- Spacer between a gearbox and the plate that carries a servo motor below it. It surrounds the shaft coupling and keeps both shafts in line.
- Datum: the gearbox's lower face, with distances downward.
- Gearbox: an 84 mm square face with a 55 mm bore, free for the last 8 mm below a rotary seal, and M8 threads at ±33 × ±33 mm.
- Motor plate: face at 89 mm, with a 74 mm bore. Its long M8 screws pass up through this part.
- Inside: a 35 mm shaft down to 11 mm, then a coupling 54 mm in diameter from 14 mm on.
- It carries the hanging motor and 45 N m of peak torque.
- Dusty welding shop; 200 a year.

The torque is small: 45 N m on four screws at 46.7 mm radius is 240 N each. Aluminium is ample, and it is quick to machine.

The body is 84 mm square, like the gearbox's face, and the corners hold the screws outside a round room. That room is 64 mm in diameter, 5 mm clear of the coupling all round, and leaves 10 mm of wall at the flats.

A short spigot at each end, 4 mm long, centres the part: 54.94 mm in the gearbox and 73.94 mm in the motor plate. Spigots and bores are turned on one axis, because that is what keeps the shafts in line.

The upper end closes in to a 44 mm throat. It clears the 35 mm shaft, yet is narrower than the seal, which so can't work its way out. One side has an M10 × 1 plug hole.

The part in CadQuery (millimetres):

```python
"""Adapter: z points down, and the gearbox's lower face is at z = 84."""

import cadquery as cq

CLEARANCE = {5: 5.5, 6: 6.6, 8: 9, 10: 11, 12: 14, 20: 22}
PILOT_PLAY = 0.06  # off the spigot of each register
PLUG_D = 10
NECK_FACE = 84
SHAFT_BEARING = (30, 55, 13)
ADAPTER_SIZE, ADAPTER_CORNER, ADAPTER_END = 84, 6, 173
ADAPTER_THROAT_D, ADAPTER_ROOM_D, ADAPTER_ROOF, ADAPTER_SPIGOT = 44, 64, 95, 4
ADAPTER_SCREWS = [(x, y) for x in (-33, 33) for y in (-33, 33)]
ADAPTER_PLUG_AT = 112
PLATE_BORE = 74

ADAPTER_BOTTOM = ADAPTER_END + ADAPTER_SPIGOT

top, bottom = SHAFT_BEARING[1] - PILOT_PLAY, PLATE_BORE - PILOT_PLAY

adapter = (
    cq.Workplane("XY", origin=(0, 0, NECK_FACE))
    .rect(ADAPTER_SIZE, ADAPTER_SIZE)
    .extrude(ADAPTER_END - NECK_FACE)
    .edges("|Z")
    .fillet(ADAPTER_CORNER)
    .faces("<Z")
    .workplane()
    .circle(top / 2)
    .extrude(ADAPTER_SPIGOT)
    .faces(">Z")
    .workplane()
    .circle(bottom / 2)
    .extrude(ADAPTER_SPIGOT)
    .faces(">Z")
    .workplane()
    .hole(ADAPTER_THROAT_D)
    .faces(">Z")
    .workplane()
    .hole(ADAPTER_ROOM_D, ADAPTER_BOTTOM - ADAPTER_ROOF)
    .faces("<Z or >Z")
    .edges()
    .chamfer(0.5)
)

screws = (
    cq.Workplane("XY", origin=(0, 0, NECK_FACE))
    .pushPoints(ADAPTER_SCREWS)
    .circle(CLEARANCE[8] / 2)
    .extrude(ADAPTER_END - NECK_FACE)
)

# sketch x and z; its normal is -y
plug = cq.Workplane("XZ").center(0, ADAPTER_PLUG_AT).circle(PLUG_D / 2).extrude(-ADAPTER_SIZE)

result = adapter.cut(screws).cut(plug)
```
